Six conveyor rollers on top of a robot end at a rail, one per robot and 300 a year, that also keeps totes on the lane. Measured from the robot's middle (x) and the floor (z), the roller axes lie at z = 647 and x = ±42.5, ±127.5 and ±212.5; five have fixed axles with an M6 thread in the end, and the one at x = -42.5 is motorised, with an 11 mm hexagon axle that passes through and must be held against 10 Nm. A bed flange with its top at z = 606 has M6 threads at x = 0 and ±170, z = 595, a plastic rim lies below at z = 580, a guide strip flush with z = 710 needs 3.5 mm screws at x = ±60 and ±200, z = 699, and five finger guards need the same at x = 0, ±85 and ±170, z = 624.5 and 669.5; the tray is 510 mm wide, and a tote may push outward with 200 N at z = 700.

All forces meet in one plane, so a flat plate does: 4 mm S235, laser-cut and powder-coated. The laser leaves sharp edges: as hands touch them, the plate's outline has a 0.3 mm chamfer on both faces, cut before it is coated.

It spans the tray's 510 mm and runs from z = 580.5, just clear of the plastic rim, to 710. A tote's push bends it at the bed flange's screws: 200 N x 105 mm on 490 x 4²/6 = 1,307 mm³, net of their holes, is 16 MPa.

Five 6.6 mm holes take the screws of the fixed axles, so those rollers can come out with the rail in place. The motor roller gets a hexagonal hole, 11.3 mm across flats. It holds the 10 Nm near six corners, about 575 N each at a lever of 2.9 mm once the axle has turned through its play, without a further bracket.

Guide and finger guards are plastic and hold their own screws, so the rail needs only 3.9 mm clearance holes for them.

The model, in build123d:

```python
"""Rear rail."""

from build123d import *

SEAM = 0.5  # gap between the rail and the plastic rim below
TOP_W = 510
APRON_TOP = 580
RAIL_REAR = 358
RAIL_TOP = 710
ROLLERS = 6
ROLLER_PITCH = 85
ROLLER_Z = 647
ROLLER_X = [(k - (ROLLERS - 1) / 2) * ROLLER_PITCH for k in range(ROLLERS)]
CLEAR = {3: 3.4, 4: 4.5, 5: 5.5, 6: 6.6, 8: 9}
RAIL_SCREWS, RAIL_SCREW_Z, RAIL_T = (-170, 0, 170), 595, 4
GUIDE_SCREWS = [(x, 699) for x in (-200, -60, 60, 200)]
MOTOR_ROLLER = 2  # which of the six is driven
AXLE_HOLE = 11.3
GUARD_SCREWS = 45
TAPPING_HOLE = 3.9
EDGE_BREAK = 0.3  # chamfer on the outline, which hands touch


def grid(dx, dy, nx=2, ny=2, at=(0, 0)):
    return [(at[0] + (i - (nx - 1) / 2) * dx, at[1] + (j - (ny - 1) / 2) * dy) for i in range(nx) for j in range(ny)]


IDLER_X = [x for k, x in enumerate(ROLLER_X) if k != MOTOR_ROLLER]
IDLERS, DRIVEN = [(x, ROLLER_Z) for x in IDLER_X], [(ROLLER_X[MOTOR_ROLLER], ROLLER_Z)]
RAIL_BOLTS = [(x, RAIL_SCREW_Z) for x in RAIL_SCREWS]
GUARDS = grid(ROLLER_PITCH, 0, ROLLERS - 1, 1, (0, ROLLER_Z))
GUARD_BOLTS = [p for at in GUARDS for p in grid(0, GUARD_SCREWS, 1, 2, at)]


def rail_outline(width, foot, top, *holes):
    with BuildSketch() as flat:
        with Locations((0, foot)):
            RectangleRounded(width, top - foot, 4, align=(Align.CENTER, Align.MIN))
        for places, hole in ((IDLERS + RAIL_BOLTS, CLEAR[6]), (GUIDE_SCREWS, TAPPING_HOLE), *holes):
            with Locations(places):
                Circle(hole / 2, mode=Mode.SUBTRACT)
    return flat.sketch


with BuildPart() as rail:
    with BuildSketch(Plane.XZ.offset(-RAIL_REAR)):
        add(rail_outline(TOP_W, APRON_TOP + SEAM, RAIL_TOP, (GUARD_BOLTS, TAPPING_HOLE)))
        with Locations(DRIVEN):
            RegularPolygon(AXLE_HOLE / 2, 6, major_radius=False, mode=Mode.SUBTRACT)  # takes the motor roller's torque
    extrude(amount=-RAIL_T)
    chamfer([e for face in rail.faces().filter_by(Axis.Y) for e in face.outer_wire().edges()], EDGE_BREAK)

result = rail.part
```
